We need the wall between the battery bay and the electronics in the nose of a work drone. It also carries the board stack.

Datum: centre of the board pattern, on the wall's rear face; x across, z up.
- Bay opening: x ±62, z −46 to +48. Foam, 1.5 mm thick when free, will seal the wall's edge.
- Power board: four M3 screws at (±45, ±27); its rear face lies 12 mm ahead of the datum.
- Two battery sockets, 14 × 36 mm, pass through at (±30.5, 0) and end flush with the wall's rear face. A foam gasket of 25 × 47 mm, with a window of 11 × 33 mm, will be glued to that face round each, and laps 1.5 mm over the socket's rim.
- The spine behind takes 2.9 mm screws at (0, ±28).
- The nose ahead takes 2.2 mm screws at (±56, −36) and (±56, +24).

Allow 60 N forward on each socket when a pack is pushed home. Damp air reaches the rear side, and water drips there from two drains above. We build 20,000 a year.

The wall has to be stiff, because the plugs push the boards away from it, and it has many holes and four posts. Injection-moulded glass-filled nylon gives all of that in one shot at 20,000 a year.

- The plate is 122 × 92 × 2 mm. That leaves 1 mm all round, so the 1.5 mm foam is squeezed by a third.
- Four posts, 7 mm across and 10 mm high, bring the board to 12 mm. Their through holes taper from 3.6 mm to about 3.35 mm and still clear M3.
- The socket openings are 15 × 37 mm, with 0.5 mm of room on every side. The gaskets cover this gap, and have 5 mm of wall to stick to all round.
- Plain holes of 3.2 and 2.5 mm pass the spine's and the nose's screws.
- The back is flat, so the mould parts there. The posts have 1° of draft and the plate's edge 2°.

CAD program (FreeCAD, mm):

```python
"""Bulkhead. Closes the nose and carries the boards. The brief's datum lies at (0, -58, 342) here, and the nose points to -y."""

import math
import FreeCAD as App
import Part
from FreeCAD import Vector

DECK_Z = 296
TRAY_Z = 390
WALL = 2
BAY_Z = 342
BAY_Y = -58
SIDE_X = 64
SPINE_X = 8
SPINE_EARS = (BAY_Z - 28, BAY_Z + 28)
NOSE_SCREWS = [(56 * s, z) for z in (306, 366) for s in (1, -1)]
EDGE_GAP = 1
PACK_X = SPINE_X + 0.5
PLUG_X = 22
POWER_Y = -70
BOARD_HOLES = [(45 * s, 27 * t) for s in (1, -1) for t in (1, -1)]
Y = Vector(0, 1, 0)


def tan(a):
    return math.tan(math.radians(a))


def oblong(x0, x1, z0, z1, radius, y):
    """The wire of a rectangle with rounded corners, square to the y axis."""
    corners = [
        (x1 - radius, z0 + radius, 270),
        (x1 - radius, z1 - radius, 0),
        (x0 + radius, z1 - radius, 90),
        (x0 + radius, z0 + radius, 180),
    ]
    arcs = []
    for x, z, start in corners:
        angles = [math.radians(start + a) for a in (0, 45, 90)]
        arcs.append([Vector(x + radius * math.cos(a), y, z + radius * math.sin(a)) for a in angles])
    edges = []
    for arc, following in zip(arcs, arcs[1:] + arcs[:1]):
        edges.append(Part.Arc(*arc).toShape())
        edges.append(Part.LineSegment(arc[2], following[0]).toShape())
    return Part.Wire(edges)


def post(at, way, d, height, draft=0):
    """A round post that narrows by the draft."""
    return Part.makeCone(d / 2, d / 2 - height * tan(draft), height, at, way)


BULKHEAD_X = SIDE_X - WALL - EDGE_GAP


def bulkhead_outline(y, inset=0):
    return oblong(
        -BULKHEAD_X + inset, BULKHEAD_X - inset,
        DECK_Z + EDGE_GAP + inset, TRAY_Z - EDGE_GAP - inset,
        0.5 - inset, y,
    )


plate = Part.makeLoft([bulkhead_outline(BAY_Y), bulkhead_outline(BAY_Y - WALL, WALL * tan(2))], True, True)

posts = []
cuts = []
for x, z in BOARD_HOLES:
    posts.append(post(Vector(x, BAY_Y - WALL, BAY_Z + z), -Y, 7, BAY_Y - WALL - POWER_Y, 1))
    cuts.append(post(Vector(x, POWER_Y, BAY_Z + z), Y, 3.6, BAY_Y - POWER_Y, 0.6))

for x in (PACK_X + PLUG_X, -PACK_X - PLUG_X):
    window = oblong(x - 15 / 2, x + 15 / 2, BAY_Z - 37 / 2, BAY_Z + 37 / 2, 1, BAY_Y)
    cuts.append(Part.Face(window).extrude(-Y * WALL))
for x, z in NOSE_SCREWS:
    cuts.append(Part.makeCylinder(1.25, WALL, Vector(x, BAY_Y, z), -Y))
for z in SPINE_EARS:
    cuts.append(Part.makeCylinder(1.6, WALL, Vector(0, BAY_Y, z), -Y))

result = plate.multiFuse(posts).cut(cuts).removeSplitter()
Part.show(result)
```
